The joint's front housing holds its output bearing and ties the whole drive to the robot's arm. Datum: the bearing's front face; sizes run to the rear.

The bearing is 60.00 outside and 10 wide. A retainer clamps it from the front, so it must stand 0.8 proud. The reducer's fixed ring, 71.99 across, has its front face at 24.0; its rear half belongs to the next housing. Six M3 screws on a 66 circle, the first at 0 degrees, run through from retainer to motor. Two 4 mm pins on a 65 circle, at 30 and 210 degrees, stand 5 mm out of the ring and bring its reaction, 107 N m at peak. Inside, a cup of 51 mm turns.

The arm's bore is 76 H7, with a step of 78.2 across at its mouth, 2.3 deep from the datum. Six M3 screws come in radially at 7.5, the first at 30 degrees.

The bearing sees about 50 N m of tilting. Make 200 a year, and keep them light.

Torque enters through two pins and leaves through six radial screws. Each pin presses with 107 / (2 × 0.0325) = 1,650 N on 4 × 5 mm, or 82 MPa, which 6061-T6 bears. Each radial screw takes 107 / (6 × 0.038) = 470 N. So aluminium will do, turned from bar so that all seats are concentric.

The outside is 75.96 and slides into the arm until a collar, 78 across and 1.5 thick, stops on the step. The bearing's seat is 60.01, and ends on a web 1.5 thick that reaches 2.5 mm inward behind the outer ring. Its depth leaves the bearing 0.8 proud for the retainer.

Behind the web the bore opens to 59.6, well clear of the cup, and leaves 1.5 mm beside the long screws' holes. A 72 mm pilot, 3.6 deep, centres the reducer's ring.

The radial threads lie midway between the long screws and go through 8 mm of wall. The pin holes are blind, 5.5 deep.

The model, in CadQuery:

```python
"""Large bearing housing."""

import math
import cadquery as cq

CLEAR = {2: 2.4, 2.5: 2.9, 3: 3.4, 4: 4.5, 5: 5.5, 6: 6.6, 8: 9}
LEAD_IN = 0.3
SLIP = 0.04  # play of a spigot or a bonded seat, off the shaft
PILOT_PLAY = 0.01  # H5 on h5, ground or fine-turned: play of the roller bearing in its seat, and of the reducer's ring in its pilot

# The joint module's axis is z, the output points to +z, and the seam between the links is z = 0.
d = 76
band_at = 7.5  # from the seam to the band's middle and its screws
screw = 3  # radial and stack screws
circle = 66  # bolt circle of the stack
roller = (35, 60, 10)  # crossed-roller bearing: bore, outside, width
spline = (72, 7.5)  # circular spline: outside, width
cup = (51, 21.5)  # flexspline: outside, length
pin = (4, 10)  # diameter and length of the pins that carry the torque

gear_end = -roller[2] - cup[1]
gear_middle = gear_end + spline[1] / 2
spline_face = gear_end + spline[1]

AIR = 0.5
COLLAR = (1, 1.5)  # height and width of the rim on which a module stops in its link
ROLLER_PROUD = 0.8
ROLLER_WEB = 1.5
SPLINE_PINS_AT = 30
SCREWS_ROUND = 6

# Carries the crossed-roller bearing, and takes the link's radial screws.
r, seat, front, back = (d - SLIP) / 2, (roller[1] + PILOT_PLAY) / 2, -ROLLER_PROUD, gear_middle + 0.2
web, room, rim = roller[1] / 2 - 2.5, circle / 2 - screw - 0.2, d / 2 + COLLAR[0]
housing = (
    cq.Workplane("XZ")
    .polyline([
        (seat, front), (rim, front), (rim, front - COLLAR[1]), (r, front - COLLAR[1]),
        (r, back), (spline[0] / 2, back), (spline[0] / 2, spline_face), (room, spline_face),
        (room, -roller[2] - ROLLER_WEB), (web, -roller[2] - ROLLER_WEB), (web, -roller[2]), (seat, -roller[2]),
    ])
    .close()
    .revolve(360, (0, 0), (0, 1))
)
housing = housing.faces("<Z").edges("%CIRCLE").chamfer(LEAD_IN)
housing = housing.faces(">Z").edges(cq.selectors.RadiusNthSelector(0)).chamfer(LEAD_IN)
housing = housing.faces(">Z").edges(cq.selectors.RadiusNthSelector(-1)).chamfer(0.2)

# Stack screws
housing = housing.cut(
    cq.Workplane("XY")
    .polarArray(circle / 2, 0, 360, SCREWS_ROUND)
    .circle(CLEAR[screw] / 2)
    .extrude(spline_face)
)

# Two spring pins take the reducer's reaction into the bearing housing.
pin_r, pin_depth = pin[0] / 2, pin[1] / 2 + AIR
pin_hole = (
    cq.Workplane("XZ")
    .polyline([(0, -0.2), (pin_r, -0.2), (pin_r, pin_depth), (0, pin_depth + pin_r / math.tan(math.radians(59)))])
    .close()
    .revolve(360, (0, 0), (0, 1))
    .translate(((circle - 1) / 2, 0, spline_face))
)
for k in range(2):
    housing = housing.cut(pin_hole.rotate((0, 0, 0), (0, 0, 1), SPLINE_PINS_AT + 180 * k))

# Radial screws
radial_hole = (
    cq.Workplane("YZ", origin=(roller[1] / 2 - 1, 0, -band_at))
    .circle(screw / 2)
    .extrude((d - roller[1]) / 2 + 2)
)
for k in range(SCREWS_ROUND):
    housing = housing.cut(radial_hole.rotate((0, 0, 0), (0, 0, 1), 30 + 360 * k / SCREWS_ROUND))

result = housing
```
